Cables for a welding robot's forearm arrive at the elbow in a conduit. They must turn through a window in the housing's side and fan out there, out of the weather. Design the cover for that corner.

Measure from the centre of the housing's round pad, 114 mm across; angles run from forward towards up.
- Pad: four M4 threads, 9 deep, at radius 48, at −18°, 18°, 140° and 285°. Window 44 across, its middle 22 behind and 2 below the pad's centre.
- Conduit fitting: M32 × 1.5, thread 10 long, hexagon 36 across. It points out at 228°, seats 80 from the centre, and its axis stands 22 off the pad.
- Inside: five 6 mm cables, two 6 mm hoses and an earth wire, plus an earth lug 10 high, 16 forward of centre.
- Hose-down and weld spatter, IP56; the joint gets liquid gasket.
- 1,000 a year.

The cover is a dome with a spout, hollow right through, which is a natural casting: A356 in sand, round one core. It carries no structural load, so it needs no heat treatment.

The mould parts at the level of the spout's axis, 22 off the joint. Dome and spout then draw cleanly both ways. The dome is 114 across and 46 high with a 4 mm roof, which leaves the cables room to turn.

At its end the spout is an oval of about 48 × 42. That keeps 5 mm of metal round the M32 thread at the thinnest place, and 1 mm of air to the plane of the pad. Behind the 12 mm thread the core widens to 34, so the tap runs out into free space.

Four bosses inside the wall take the screws. Their seats lie 17.5 above the joint, so M4 × 25 screws get 7.5 mm of thread and their heads stay sunk. Straight bosses would have no draft over the 42 mm from joint to roof, and the core would drag in its box. So they have 1.5°, which widens them from 16 mm at the joint to 18.2 at the roof.

The model, in build123d:

```python
"""Elbow cap. The centre of the housing's pad lies at (134, -74, 166); x runs forward, z up, and the cap stands out toward -y."""

import math
from bisect import bisect
from functools import cache
from itertools import accumulate
from typing import NamedTuple
from build123d import *

DRAFT = 1.5
STOCK = 3  # machining stock on cast faces
LEAD = 0.5  # lead-in chamfer
CORNER = 8  # inside corner of milled pads
PITCH = {3: 0.5, 4: 0.7, 5: 0.8, 6: 1.0, 8: 1.25, 10: 1.5, 12: 1.5, 16: 1.5, 20: 1.5, 25: 1.5, 30: 1.5, 32: 1.5}  # fine from M12: glands and plugs
CLEARANCE = {3: 3.4, 4: 4.5, 5: 5.5, 6: 6.6, 8: 9, 10: 11}
AXES = {"X": (Vector(1, 0, 0), Vector(0, 1, 0), Vector(0, 0, 1)), "Y": (Vector(0, 1, 0), Vector(1, 0, 0), Vector(0, 0, 1)), "Z": (Vector(0, 0, 1), Vector(1, 0, 0), Vector(0, 1, 0))}
CENTRE = (0, 0)
SIDE_PLANE = Plane((0, 0, 0), (1, 0, 0), (0, -1, 0))  # rows along x, parted across y


def polar(radius, angle, about=CENTRE):
    return (about[0] + radius * math.cos(math.radians(angle)), about[1] + radius * math.sin(math.radians(angle)))


def point(axis, spot, level):
    """A spot is (y, z) across X, (x, z) across Y and (x, y) across Z; the level lies along the axis."""
    along, u, v = AXES[axis]
    return along * level + u * spot[0] + v * spot[1]


def facing(axis, spot, level, way=1):
    """The plane at that spot and level whose normal is the axis, or its opposite."""
    return Plane(point(axis, spot, level), AXES[axis][1], AXES[axis][0] * way)


def tangents(rounds, inset=0):
    """An outline is a list of rounds (u, v, radius), anticlockwise, joined by tangents; a negative radius is hollow.
    Gives the start, middle, end and radius of each arc."""
    normals = []
    for (u0, v0, r0), (u1, v1, r1) in zip(rounds, [*rounds[1:], rounds[0]]):
        normals.append(math.degrees(math.atan2(v1 - v0, u1 - u0) - math.acos((r0 - r1) / math.hypot(u1 - u0, v1 - v0))))
    arcs = []
    for k, (u, v, r) in enumerate(rounds):
        first, last = normals[k - 1], normals[k]
        sweep = (last - first) % 360 if r > 0 else -((first - last) % 360)
        arcs.append((*(polar(r - inset, first + sweep * share, (u, v)) for share in (0, 0.5, 1)), r - inset))
    return arcs


def outline(rounds, inset=0, axis="Z", level=0):
    if len(rounds) == 1:
        return Wire.make_circle(rounds[0][2] - inset, facing(axis, rounds[0], level))
    arcs, edges = tangents(rounds, inset), []
    for arc, following in zip(arcs, [*arcs[1:], arcs[0]]):
        edges.append(Edge.make_three_point_arc(*(point(axis, p, level) for p in arc[:3])))
        edges.append(Edge.make_line(point(axis, arc[2], level), point(axis, following[0], level)))
    return Wire(edges)


def oblong(u0, u1, v0, v1, radius):
    return [(u0 + radius, v0 + radius, radius), (u1 - radius, v0 + radius, radius), (u1 - radius, v1 - radius, radius), (u0 + radius, v1 - radius, radius)]


def prism(axis, rounds, start, end, inset=0):
    return Solid.extrude(Face(outline(rounds, inset, axis, start)), AXES[axis][0] * (end - start))


def rim_of(solid, axis, level):
    along = AXES[axis][0]
    return [e for e in solid.edges() if all(abs(e.position_at(t).dot(along) - level) < 1e-3 for t in (0, 0.4, 1))]


def drafted(axis, rounds, start, end, edge=0, inset=0, draft=DRAFT):
    """The outline drawn from start to end, narrowing by the draft, with its far edge rounded."""
    narrower = inset + abs(end - start) * math.tan(math.radians(draft))
    solid = Solid.make_loft([outline(rounds, inset, axis, start), outline(rounds, narrower, axis, end)], ruled=True)
    return solid.fillet(edge, rim_of(solid, axis, end)) if edge else solid


def parted(axis, rounds, low, high, edges=(0, 0), parting=0):
    """The outline with draft to both sides of the parting."""
    return drafted(axis, rounds, parting, low, edges[0]).fuse(drafted(axis, rounds, parting, high, edges[1]))


def rod(axis, spot, d, start, end):
    return Solid.make_cylinder(d / 2, abs(end - start), facing(axis, spot, min(start, end)))


def revolved(axis, spot, profile):
    """A body of revolution through (radius, level) points; a third number rounds that corner."""
    corners = [point(axis, (spot[0], spot[1] + p[0]), p[1]) for p in profile]
    face = Face(Wire.make_polygon(corners))
    for corner, p in zip(corners, profile):
        if len(p) > 2:
            face = face.fillet_2d(p[2], [min(face.vertices(), key=lambda v: (Vector(v) - corner).length)])
    return Solid.revolve(face, 360, Axis(point(axis, spot, 0), AXES[axis][0]))


def with_end_draft(solid, axis, start, end, pull="Y", parting=0, draft=DRAFT):
    """Trims a body that lies across the mould's pull, so that its ends lean in from those levels on the parting."""
    size = solid.bounding_box().diagonal
    spans = [(start, end), (-2000, 2000)]
    rounds = oblong(*(v for span in (spans if AXES[axis][0] == AXES[pull][1] else spans[::-1]) for v in span), 5)
    wedge = drafted(pull, rounds, parting, parting - size / 2, draft=draft).fuse(drafted(pull, rounds, parting, parting + size / 2, draft=draft))
    return (solid & wedge).solid()


def section(x, y0, y1, z0, z1, n):
    """A rounded section across X, widest at z = 0 and leaning in from there by the draft. n: 2 an ellipse, 6 nearly square."""
    y, half, edges = (y0 + y1) / 2, (y1 - y0) / 2, []
    for high in (z1, z0):
        lean = math.tan(math.radians(DRAFT)) * abs(high)
        turns = [k * math.pi / 400 for k in range(401)]
        rise = [abs(math.sin(t)) ** (2 / n) if 0 < k < 400 else 0 for k, t in enumerate(turns)]
        fine = [Vector(x, y + (half - lean * r) * math.copysign(abs(math.cos(t)) ** (2 / n), math.cos(t)), high * r) for t, r in zip(turns, rise)]
        run = [0, *accumulate((b - a).length for a, b in zip(fine, fine[1:]))]
        spots = [(bisect(run, s := run[-1] * k / 16) - 1, s) for k in range(1, 16)]
        points = [fine[0], *(fine[i] + (fine[i + 1] - fine[i]) * ((s - run[i]) / (run[i + 1] - run[i])) for i, s in spots), fine[-1]]
        ways = [Vector(0, -lean, way * high).normalized() * (run[-1] / 16) for way in (1, -1)]
        edges.append(Edge.make_spline(points, ways, parameters=list(range(17)), scale=False))
    return Wire(edges)


def evenly(rows, count):
    """Rows at even steps, on curves that pass through the given ones and never overshoot them."""
    steps = [b[0] - a[0] for a, b in zip(rows, rows[1:])]
    rates = [[(v - u) / h for u, v in zip(a, b)] for a, b, h in zip(rows, rows[1:], steps)]
    slopes = [rates[0], *([2 * p * q / (p + q) if p * q > 0 else 0 for p, q in zip(a, b)] for a, b in zip(rates, rates[1:])), rates[-1]]
    out = []
    for i in range(count):
        s, k = i * sum(steps) / (count - 1), 0
        while k < len(steps) - 1 and s > steps[k]:
            s, k = s - steps[k], k + 1
        t, h = s / steps[k], steps[k]
        out.append([(1 + 2 * t) * (1 - t) ** 2 * a + t * (1 - t) ** 2 * h * p + t * t * (3 - 2 * t) * b + t * t * (t - 1) * h * q for a, b, p, q in zip(rows[k], rows[k + 1], slopes[k], slopes[k + 1])])
    return out


def flowing(rows, plane, count=10):
    return Solid.make_loft([plane * section(*row) for row in evenly(rows, count)])


class Cut(NamedTuple):
    """A feature cut along an axis at each spot, from the level top to the level bottom.
    kind: pocket and bore (a fit) are round; pad and face are (width, height); spigot clears a ring (inner, outer) and leaves its core standing;
    undercut is a round room behind a wall; recess is one hollow round all its spots, a slot if they are two;
    hole, dowel and tap are drilled. cored: the hole that is there already."""
    kind: str
    name: str
    axis: str
    spots: list
    size: object
    top: float
    bottom: float
    blind: bool = False
    cored: float = 0

    @property
    def way(self):
        return 1 if self.top > self.bottom else -1

    @property
    def drill(self):
        return round(self.size - PITCH[self.size] + 0.001, 1) if self.kind == "tap" else self.size

    @property
    def run_out(self):
        """How far the drill goes on below a blind thread."""
        return 2 * PITCH[self.size] + 0.5 if self.kind == "tap" and self.blind else 0

    @property
    def rounds(self):
        return [(*spot, self.size / 2) for spot in self.spots]


def cutter(cut, spot):
    """The room that a feature takes out at one spot."""
    kind, size, top, bottom, way = cut.kind, cut.size, cut.top, cut.bottom, cut.way
    if kind in ("pad", "face"):
        return prism(cut.axis, oblong(spot[0] - size[0] / 2, spot[0] + size[0] / 2, spot[1] - size[1] / 2, spot[1] + size[1] / 2, CORNER), top, bottom)
    if kind == "spigot":
        return revolved(cut.axis, spot, [(size[0] / 2 - LEAD, top), (size[1] / 2, top), (size[1] / 2, bottom), (size[0] / 2, bottom), (size[0] / 2, top - way * LEAD)])
    if kind == "bore":
        return revolved(cut.axis, spot, [(0, top), (size / 2 + LEAD, top), (size / 2, top - way * LEAD), (size / 2, bottom), (0, bottom)])
    if cut.blind:
        end = bottom - way * cut.run_out
        below = [(cut.drill / 2, bottom), (cut.drill / 2, end)] if cut.run_out else []
        return revolved(cut.axis, spot, [(0, top), (size / 2, top), (size / 2, bottom), *below, (0, end - way * cut.drill / 2 * math.tan(math.radians(20)))])
    return rod(cut.axis, spot, size, top, bottom)


def cutters(cut):
    return [prism(cut.axis, cut.rounds, cut.top, cut.bottom)] if cut.kind == "recess" else [cutter(cut, spot) for spot in cut.spots]


def machine(cuts):
    """Takes the features out of the part that is being built: faces and seats first, then the holes."""
    drilled = ("hole", "tap", "dowel")
    for group in ([c for c in cuts if c.kind not in drilled], [c for c in cuts if c.kind in drilled]):
        if group:
            add([room for cut in group for room in cutters(cut)], mode=Mode.SUBTRACT)


CAP_CENTRE, CAP_R, CAP_SEAT, CAP_FACE, CAP_PARTING = (134, 166), 57, -74, -120, -96
CAP_SCREWS = [polar(48, a, CAP_CENTRE) for a in (-18, 18, 140, 285)]
SPOUT_ANGLE, SPOUT_LENGTH, SPOUT_BORE, SPOUT_THROAT, CAP_WALL = 228, 80, 34, 27, 4
SPOUT = [(12, -46, 46, -21, 21, 3), (40, -40, 40, -21, 21, 2.8), (66, -28, 28, -21, 21, 2.3), (SPOUT_LENGTH + STOCK + 1, -23, 23, -21, 21, 2)]
ALONG_SPOUT = Pos(CAP_CENTRE[0], CAP_PARTING, CAP_CENTRE[1]) * Rot(0, -SPOUT_ANGLE, 0)  # x runs from the centre out of the spout
SPOUT_FACE = Cut("face", "end of the spout", "X", [CENTRE], (56, 56), SPOUT_LENGTH + STOCK + 1, SPOUT_LENGTH)
SPOUT_THREAD = Cut("tap", "conduit elbow", "X", [CENTRE], 32, SPOUT_LENGTH, SPOUT_LENGTH - 12)
CAP_SCREW_SEAT = CAP_SEAT - 17.5
CAP_CUTS = [
    Cut("face", "joint face", "Y", [CAP_CENTRE], (128, 128), CAP_SEAT + STOCK + 1, CAP_SEAT),
    Cut("pocket", "screw recesses", "Y", CAP_SCREWS, 9, CAP_FACE - 1, CAP_SCREW_SEAT),
    Cut("hole", "screws", "Y", CAP_SCREWS, CLEARANCE[4], CAP_SCREW_SEAT, CAP_SEAT),
]


@cache
def cap_skin():
    dome = parted("Y", [(*CAP_CENTRE, CAP_R)], CAP_FACE, CAP_SEAT + STOCK, (17, 0), CAP_PARTING)
    return dome.fuse(ALONG_SPOUT * with_end_draft(flowing(SPOUT, SIDE_PLANE, 6), "X", 0, SPOUT_LENGTH + STOCK))


@cache
def cap_room():
    with BuildPart() as room:
        add(drafted("Y", [(*CAP_CENTRE, CAP_R - CAP_WALL - 1)], CAP_SEAT + STOCK + 1, CAP_FACE + CAP_WALL, 12))
        add([drafted("Y", [(*spot, 9.2)], CAP_FACE, CAP_SEAT + 10) for spot in CAP_SCREWS], mode=Mode.SUBTRACT)  # bosses, 16 across at the joint
        add([ALONG_SPOUT * rod("X", CENTRE, d, 30, end) for d, end in ((SPOUT_BORE, SPOUT_THREAD.bottom), (SPOUT_THROAT, SPOUT_FACE.top))])
    return room.part


with BuildPart() as cap:
    add(cap_skin())
    add(cap_room(), mode=Mode.SUBTRACT)
    machine(CAP_CUTS)
    add([ALONG_SPOUT * cutter(cut, CENTRE) for cut in (SPOUT_FACE, SPOUT_THREAD)], mode=Mode.SUBTRACT)

result = cap.part
```
